I'm after the hub of a toy robot's driven wheel. Datum is the wheel's middle plane and its axis.

The axle is 4 mm across with flats 3 mm apart and passes right through, with a shoulder at the hub's inner face, 4 mm from the middle plane. The gearbox wall is 0.7 mm beyond that face. A soft tyre, 7.8 mm wide, stretches over the rim. Its bore is 33.2 mm, with a groove round the middle 0.8 mm deep and 2.4 mm wide.

On the outside, a block plugs in with two pegs, 2.9 mm long, at (±7, −7) mm from the axis. They grip by narrow lands, 4.22 mm across, over the first 1.2 mm from the block. Each turn it lifts the toy, up to 3 N. Children should be able to peg other blocks on either face, on our grid of 4.2 mm holes at 7 mm pitch.

Torque is 85 N·mm driving and 300 N·mm if the wheel is forced. The wheel comes off by hand. 100,000 a year, no side cores.

The tyre settles the rim: 34 mm across, so the tyre is stretched by 0.8 mm, with a ridge to match its groove. I put the mould's parting line on that ridge, where the tyre hides it and both halves draw away freely.

Inside, a 1.4 mm web joins the rim to a 3 × 3 grid of bosses, 8 mm long. The middle one takes the axle and the other eight take pegs from either face. The sockets narrow slightly towards the middle plane, so they grip the hard-worked block more firmly than a straight hole.

The bore narrows in the same way and is 0.03 mm tight on the axle at its waist, so a hand can still pull the wheel off. Spread over all 7.4 mm of flats between the lead-ins, a forced wheel presses with about 35 MPa at their edges, and with more near the waist. That is close to what ABS takes, so it needs a test; driving gives about 10 MPa.

The part in CadQuery (millimetres):

```python
"""Wheel hub."""

from math import hypot, radians, sqrt, tan
import cadquery as cq

PITCH = 7
HOLE = 4.2
RIM = 1.5
WEB = 1.4
LEAD_IN = 0.3
DRAFT = 1
RIB_DRAFT = 0.5
PLAY = 0.2  # margin across, for finding the bore's end edges
GRIP = 0.06  # margin in height, for finding the bore's end edges
WHEEL_WIDTH = 8
HUB_D = 34
HUB_RING = 7.4
HUB_GRIP = 0.03  # on the axle, at the waist of the drafted bore: about 30 N on and off
HUB_RIDGE = (0.8, 2.4)  # high, wide
AXLE_D = 4
AXLE_FLATS = 3


def row(holes):
    """The places of a row's holes, from its middle."""
    return [(k - (holes - 1) / 2) * PITCH for k in range(holes)]


def lean(height, angle=DRAFT):
    return height * tan(radians(angle))


def ring(across, height, draft=DRAFT):
    """A boss through the middle plane, drafted to both faces; with a negative draft, a core pin with a waist."""
    r, h = across / 2, height / 2
    end = r - lean(h, draft)
    return (
        cq.Workplane("XZ")
        .polyline([(0, -h), (end, -h), (r, 0), (end, h), (0, h)])
        .close()
        .revolve(360, (0, 0), (0, 1))
    )


def flatted(plane, grip=0):
    """The axle's section with its two flats; a seat is smaller by its grip."""
    r, flat = (AXLE_D - grip) / 2, (AXLE_FLATS - grip) / 2
    x = sqrt(r**2 - flat**2)
    return (
        plane.moveTo(-x, -flat)
        .lineTo(x, -flat)
        .threePointArc((r, 0), (x, flat))
        .lineTo(-x, flat)
        .threePointArc((-r, 0), (-x, -flat))
        .close()
    )


def bore_mouth(edge):
    """Whether a keyed bore ends in that edge, at either face."""
    middle = edge.positionAt(0.5)
    return abs(abs(middle.z) - half) < GRIP and hypot(middle.x, middle.y) < AXLE_D / 2 + PLAY


def rim_line(across, half):
    """The hub's rim from one face to the other, with the ridge that keeps the tyre on."""
    r, (high, wide) = across / 2, HUB_RIDGE
    upper = [
        (r + high, 0),
        (r + high - lean(wide / 2), wide / 2 - LEAD_IN),
        (r, wide / 2 + LEAD_IN),
        (r - lean(half - wide / 2 - LEAD_IN), half),
    ]
    return [(x, -z) for x, z in upper[:0:-1]] + upper


half, inner = WHEEL_WIDTH / 2, HUB_D / 2 - RIM
sockets = [(x, y) for x in row(3) for y in row(3) if x or y]

side = [(inner, half), (inner - lean(half), WEB / 2), (0, WEB / 2)]
hub = (
    cq.Workplane("XZ")
    .polyline(rim_line(HUB_D, half) + side + [(x, -z) for x, z in side[::-1]])
    .close()
    .revolve(360, (0, 0), (0, 1))
)

boss = ring(HUB_RING, WHEEL_WIDTH)
for x, y in [(0, 0), *sockets]:
    hub = hub.union(boss.translate((x, y, 0)))

# they narrow inward, and so grip the hard-worked block half as tight again
pin = ring(HOLE - 2 * lean(half, RIB_DRAFT), WHEEL_WIDTH, -RIB_DRAFT)
for x, y in sockets:
    hub = hub.cut(pin.translate((x, y, 0)))

waist = flatted(cq.Workplane("XY"), HUB_GRIP)
bore = flatted(waist.workplane(offset=half), HUB_GRIP - 2 * lean(half, RIB_DRAFT)).loft()
hub = hub.cut(bore).cut(bore.mirror("XY"))
hub = hub.edges().filter(bore_mouth).chamfer(LEAD_IN)

result = hub
```
